Under the back of a sprung leather bicycle saddle, a steel plate must stand 13 mm above two flattened rods, each 15.7 mm wide. An M6 screw goes down through the plate, this spacer and the rod at each of the two places. The stretched leather, 4 mm thick and riveted on top of the 6 mm plate, pulls it forward with about 1 kN per screw, and the rider's weight presses down with up to 500 N. It is open to damp from below. The saddle needs two, so 4,000 are made a year.

A plain ring does this job, turned and parted from free-cutting steel bar, 11SMnPb30, and zinc plated against the damp.

Its length is the 13 mm gap, and its 6.6 mm bore clears the M6 screw. The outside diameter is what I can choose. The leather pulls 13 + 6 + 2 = 21 mm above the rod, so it tries to tip the spacer with 1 kN × 21 mm = 21 Nm, and only the screw's clamping force holds it flat. At 16 mm the ring covers the rod's full width, and about 6 kN of clamping acts 8 mm from its edge, which resists with 48 Nm. That keeps it from going over, but not flat: its back edge lifts once the moment passes the clamping force times (8² + 3.3²) / (4 × 8) = 2.3 mm, here 14 Nm, and the screw then bends with every jolt. So the screw must be tightened to about 10 kN, which holds the ring flat up to 23 Nm and calls for a screw of class 10.9.

Pressure is no concern: the 10 kN of clamping and the rider's 500 N make 10.5 kN, which on 167 mm² is 63 MPa. Even twice that at the front edge, where the tipping presses hardest, is far below the yield of cold-drawn bar, about 400 MPa. As 16 mm is also a stock bar size, the outside needs no turning.

The part in CadQuery (millimetres):

```python
"""Cantle spacer."""

import cadquery as cq

M6_HOLE = 6.6
SPACER_L = 13

outer = 16
bore = M6_HOLE

result = cq.Workplane("XY").circle(outer / 2).circle(bore / 2).extrude(SPACER_L)
```
